- Plugs the lower end of a brass tube that houses a reed switch in an oil tank. It keeps resin in while the switch is potted, and oil out afterwards.
- Tube: 5.8 mm outside at its end, with a 3.3 mm bore. The reed ends 3.5 mm above the tube's end.
- The reed's circuit may carry 230 V, so nothing conductive may come near it from below.
- A float with a 7 mm bore is threaded on over the cap from below, and comes off the same way for cleaning.
- Room below the tube's end: 22 mm to the tank floor.
- Load: about 90 mm of oil, under 0.01 bar.
- Mineral oil, −5 to 40 °C.
- 1,500 a year. No mould is planned for this part.

Nylon insulates the tube's end below the live reed and resists mineral oil. The shape is round throughout, so it is turned from PA6 bar and needs no mould.

A spigot 3.24 mm in diameter enters the bore with 0.03 mm a side for glue. It is 3 mm long, which stops 0.5 mm short of the reed and gives about 30 mm² of bond. Oil pressure on the bore is under 0.01 N, so the glue has to seal rather than hold. A 0.3 mm chamfer starts the spigot in the bore.

Below it the cap is 6 mm in diameter. That covers the 5.8 mm tube end, and the float's 7 mm bore still passes with 0.5 mm a side. The lower edge is rounded to 2 mm, so the float centres itself as it is pushed on. This part is 6 mm long, enough to hold while gluing, and leaves 16 mm above the tank floor.

The part in CadQuery (millimetres):

```python
"""Stem cap."""

import cadquery as cq

FINE_EDGE = 0.3
GLUE_GAP = 0.06
TIP_D, TIP_L, TIP_R = 6, 6, 2
TIP_SPIGOT = 3
REED_BORE = 3.3

cap = (
    cq.Workplane("XY")
    .circle(TIP_D / 2)
    .extrude(-TIP_L)
    .faces("<Z")
    .edges()
    .fillet(TIP_R)
    .faces(">Z")
    .workplane()
    .circle((REED_BORE - GLUE_GAP) / 2)
    .extrude(TIP_SPIGOT)
    .faces(">Z")
    .edges()
    .chamfer(FINE_EDGE)
)

result = cap
```
